This stem hangs a 100 mm suction cup below a gripper's clamp block and leads the vacuum to it. Four per machine, 400 a year. Measure down from the top of the clamp block, which is 30 high, has an 18.05 bore and locks with a set screw. A G1/8 elbow with a 6 long thread sits at 0. The cup's G1/4 fitting, with a 9.5 long thread, seats at 96, and its lip meets the panel at 128. The load is 98 N downwards and 83 N sideways at the lip. The outside must slide in the bore after coating. Oil mist gets everywhere, and leaks cost holding force.

Stem and air line can be one piece, which saves a hose to the cup. Drawn 18 mm bar in 6061-T6 already has the right outside, so it is only sawn to 96, then drilled and tapped from each end.

An 8.8 bore runs right through. That is the tapping size for G1/8, so the top needs no second drill. The lower end opens to 11.8 for 16 and is threaded G1/4 for 11.5, which takes the cup's stud fully. The wall over that thread is still 2.4.

Bending is greatest below the clamp block: 83 x 0.098 = 8.1 N m on the hollow section gives 15 MPa. Both ends have 1 mm chamfers on their edges, so the stem enters its block easily. The threads are sealed with compound.

The part in CadQuery (millimetres):

```python
"""Short stem."""

import cadquery as cq

G18 = 9.73
G18_DRILL = 8.8
G14 = 13.16
G14_DRILL = 11.8
STEM = 18
STEMS = {"Long stem": 134, "Short stem": 96}
STEM_THREAD = 10
FLAT_CUP_PORT = (11.5, 16)

long = STEMS["Short stem"]
port = zip((G14, G14_DRILL), FLAT_CUP_PORT)

stem = (
    cq.Workplane("XY")
    .circle(STEM / 2)
    .extrude(-long)
    .edges("%CIRCLE")
    .chamfer(1)
    .faces(">Z")
    .workplane()
    .cboreHole(G18_DRILL, G18, STEM_THREAD)
)
for d, deep in port:
    stem = stem.faces("<Z").workplane().hole(d, deep)

result = stem
```
